This part joins an arm tube to the fuselage of a toy quadcopter. The tube is 18 mm across with a 0.4 mm wall, and its end stands 2 mm outside the fuselage wall; it has vertical 1.8 mm holes 4.5 and 15 mm from that end, and a notch 3 mm wide and 3.5 mm deep in one side. Inside the wall, in line with the tube, two bosses 6 mm below its axis take 2.3 mm screws 4 and 25 mm in from the wall's face, through a notch 11.3 mm wide at its foot; a plate closes the top 10 mm above the axis. Two pairs of leads, 1.3 and 0.9 mm thick, must pass from tube to fuselage, with plugs of up to 6 x 6.4 mm already on their ends, and turn upward. In flight the rotor lifts 2.6 N at 222 mm from the wall, and a hard landing pulls down 22 N there. The yearly need is 240,000.

The landing load rules: 22 N at 226 mm from the outer screw is 5 N m. I mould the collar in ABS as a round socket outside the wall and a channel-shaped root inside it.

The root is 29 mm long and 11 mm wide, with a 3 mm floor and sides about 2 mm thick. The sides are full height at the wall, where the moment peaks, and slope away toward the inner end. At the wall 5,000 N mm over a section modulus of about 190 mm³ gives 26 MPa. Sharp corners between the sides and the socket would at least double this to over 50 MPa, and ABS yields near 40. So these corners have a radius of 1 mm, outside from the axis up and inside above the window. I ask the fuselage's designer to chamfer the notch's outer edges 0.5 mm, to clear the outside radii. The radius still leaves about 1.5 x 26 = 39 MPa, and at the sides' top edges small steps against the round socket, up to 0.6 mm high, stay sharp, so the first mouldings must be loaded with 22 N at the rotor. The inner screw sees about 5,000 / 21 = 240 N, which needs a pull test.

The socket takes 21 mm of tube. Its bore has draft and clears the tube; six ribs without draft, on 17.9 mm, hold the tube along its length. A key enters the notch and sets the angle. Pads above and below give the 1.7 mm screws enough thread, and their tips pin the tube.

A window 7 x 9.5 mm leads the wires into the open channel. One slide forms mouth, socket and window; its tip runs 1 mm into the channel, under the inside radii.

CAD program (build123d, mm):

```python
"""Arm collar."""

import math
from build123d import *

DRAFT = 0.75
SMALL_PILOT = 1.35
LEG_CLEAR = 2.4
SOCKET_R = 10.6
SOCKET_BORE = 18.1
SOCKET_DEPTH = 21
GRIP_D, GRIP_RIB_W, GRIP_RIBS = 17.9, 5.4, (30, 90, 150)  # six ribs without draft grip the tube
NOTCH_W, NOTCH_L, KEY_W = 3, 3.5, 2.9  # a key in the socket clocks the tube by the notch in its end
SOCKET_LIP_R, SOCKET_LIP, SOCKET_RIB, SOCKET_RIB_H = 11.3, 1.4, 11.7, 1.8
PAD_W, PAD_TOP, PAD_DIP = 4.6, 12.2, 11
SOCKET_SCREWS = (6, 16.5)  # from the mouth
COLLAR_L = 23
ROOT_L, ROOT_W, ROOT_WALL, ROOT_LOW, ROOT_FLOOR, ROOT_SCREWS = 29, 11, 2, -6, -3, (4, 25)  # the collar's root in the fuselage
ROOT_COVE = 1  # radius of the corners between the root's sides and the socket
WIRE_WINDOW = (7, -2, 7.5)  # width, bottom, top
POD_PASSAGE = 16.4
DECK = 10


def tan(degrees):
    return math.tan(math.radians(degrees))


def polar(r, degrees, z=0):
    return Vector(r * math.cos(math.radians(degrees)), r * math.sin(math.radians(degrees)), z)


def block(x0, x1, y0, y1, z0, z1):
    return Solid.make_box(abs(x1 - x0), abs(y1 - y0), abs(z1 - z0), Plane((min(x0, x1), min(y0, y1), min(z0, z1))))


def peg(d, z0, z1, at=(0, 0), draft=DRAFT):
    """A round boss or core pin, d across at z0, that narrows toward z1."""
    plane, high = Plane((*at, z0), x_dir=(1, 0, 0), z_dir=(0, 0, z1 - z0)), abs(z1 - z0)
    return Solid.make_cone(d / 2, d / 2 - high * tan(draft), high, plane) if draft else Solid.make_cylinder(d / 2, high, plane)


def hole(d, z0, z1, at=(0, 0)):
    return peg(d, z0, z1, at, 0)


def inset(points, by):
    """An anticlockwise polygon with every side moved inward."""
    corners, out = [Vector(*p) for p in points], []
    for a, b, c in zip(corners[-1:] + corners, corners, corners[1:] + corners[:1]):
        n, m = (Vector(-v.Y, v.X).normalized() for v in (b - a, c - b))
        moved = b + (n + m) * (by / (1 + n.dot(m)))
        out.append((moved.X, moved.Y))
    return out


def slab(points, z0, z1, draft=DRAFT):
    """A prism with this anticlockwise outline at z0, that narrows toward z1."""
    ends = ((points, z0), (inset(points, abs(z1 - z0) * tan(draft)), z1))
    return Solid.make_loft([Wire.make_polygon([(*p, z) for p in outline]) for outline, z in ends], ruled=True)


def pad(x0, x1, y0, y1, z0, z1, draft=DRAFT):
    (x0, x1), (y0, y1) = sorted((x0, x1)), sorted((y0, y1))
    return slab([(x0, y0), (x1, y0), (x1, y1), (x0, y1)], z0, z1, draft)


def egg(z, r0, x0, r1, x1):
    """The outline round two circles on the x axis."""
    a = math.degrees(math.acos((r0 - r1) / (x1 - x0)))
    big, small = (lambda t: Vector(x0, 0, z) + polar(r0, t)), (lambda t: Vector(x1, 0, z) + polar(r1, t))
    return Wire([Edge.make_three_point_arc(big(a), big(180), big(-a)), Edge.make_line(big(-a), small(-a)),
                 Edge.make_three_point_arc(small(-a), small(0), small(a)), Edge.make_line(small(a), big(a))])


def eggs(rows):
    return Solid.make_loft([egg(*row) for row in rows], ruled=True)


def oval(x0, x1, w, z0, z1, draft=DRAFT):
    return eggs([(z, r, x0, r, x1) for z, r in ((z0, w / 2), (z1, w / 2 - abs(z1 - z0) * tan(draft)))])


def along_x(d, x0, x1, draft=0):
    return Rot(0, 90, 0) * peg(d, x0, x1, draft=draft)


def socket_trim(mouth, way, rib_length):
    """Lip, side ribs and screw pads of a tube socket; way points along x into it."""
    first, last = sorted(mouth + way * s for s in SOCKET_SCREWS)
    return [along_x(2 * SOCKET_LIP_R, mouth, mouth + way * SOCKET_LIP),
            block(mouth + way * 0.7, mouth + way * rib_length, -SOCKET_RIB, SOCKET_RIB, -SOCKET_RIB_H / 2, SOCKET_RIB_H / 2),
            *(oval(first, last, PAD_W + 0.2, s * (SOCKET_R - 1.5), s * PAD_TOP, 2) for s in (-1, 1))]


def socket_holes(mouth, way):
    first, last = sorted(mouth + way * s for s in SOCKET_SCREWS)
    return [*(hole(SMALL_PILOT, -PAD_TOP, PAD_TOP, (x, 0)) for x in (first, last)),
            *(block(first + 2.4, last - 2.4, -1.2, 1.2, s * PAD_DIP, s * (PAD_TOP + 1)) for s in (-1, 1))]


def socket_bore(mouth, way):
    """The tube's seat, with its ribs, lead-in and key."""
    bottom = mouth + way * SOCKET_DEPTH
    ribs = [Rot(a, 0, 0) * block(mouth - way, bottom + way, -SOCKET_R, SOCKET_R, -GRIP_RIB_W / 2, GRIP_RIB_W / 2) for a in GRIP_RIBS]
    key = Rot(-90, 0, 0) * oval(*sorted((bottom + way, bottom - way * (NOTCH_L - NOTCH_W / 2 - 0.3))), KEY_W, POD_PASSAGE / 2 + 0.1, SOCKET_R, 0)
    seat = along_x(SOCKET_BORE, bottom, mouth, -0.55).cut(*ribs)
    return seat.fuse(along_x(GRIP_D, bottom, mouth), along_x(SOCKET_BORE + 1.1, mouth, mouth + way * 1.2, 30)).cut(key)


def collar_bore():
    w, low, top = WIRE_WINDOW
    return socket_bore(-COLLAR_L, 1).fuse(block(-3, 0, -w / 2, w / 2, low, top))


def root_cove(y, way, z0, z1, draft):
    """Rounds the corner between the socket and a side of the root at y; way points along y out of the side.
    The radius holds at z0, and follows the draft of the faces toward z1."""
    r, sunk = ROOT_COVE, ROOT_COVE - 0.02
    corner = block(-0.3, r, y - way * 0.3, y + way * r, min(z0, z1), DECK - 0.3)
    return (corner - peg(2 * r, z0, z1, (sunk, y + way * sunk), draft)) & along_x(2 * SOCKET_R - 0.1, -1, 2)


with BuildPart() as collar:
    add(along_x(2 * SOCKET_R, -COLLAR_L + 0.7, 0))
    add(socket_trim(-COLLAR_L, 1, COLLAR_L))
    add([pad(0, 5, -15, 15, 0, z, -DRAFT) for z in (-15, 15)], mode=Mode.SUBTRACT)
    # the root: a channel that is screwed down inside the fuselage
    add([pad(-0.5, ROOT_L, -ROOT_W / 2, ROOT_W / 2, 0, z) for z in (ROOT_LOW, DECK - 0.3)])
    add(pad(0, ROOT_L + 1, -ROOT_W / 2 + ROOT_WALL - 0.1, ROOT_W / 2 - ROOT_WALL + 0.1, DECK, ROOT_FLOOR, 0.6) & block(0, 30, -9, 9, -9, 12), mode=Mode.SUBTRACT)
    with BuildSketch(Plane.XZ):
        Polygon((5, DECK), (ROOT_L - 6, 0), (ROOT_L + 1, 0), (ROOT_L + 1, DECK), align=None)
    extrude(amount=ROOT_W, both=True, mode=Mode.SUBTRACT)
    # sharp corners here would double the stress of a hard landing; the window, cut below, keeps its full width
    add([root_cove(s * ROOT_W / 2, s, 0, DECK, -DRAFT) for s in (-1, 1)])
    add([root_cove(s * (ROOT_W / 2 - ROOT_WALL + 0.1), -s, DECK, ROOT_FLOOR, 0.6) for s in (-1, 1)])
    add([collar_bore(), block(-1, 1, -WIRE_WINDOW[0] / 2, WIRE_WINDOW[0] / 2, *WIRE_WINDOW[1:]), *socket_holes(-COLLAR_L, 1)], mode=Mode.SUBTRACT)
    add([hole(LEG_CLEAR + 0.1, ROOT_LOW, 0, (s, 0)) for s in ROOT_SCREWS], mode=Mode.SUBTRACT)

result = collar.part
```
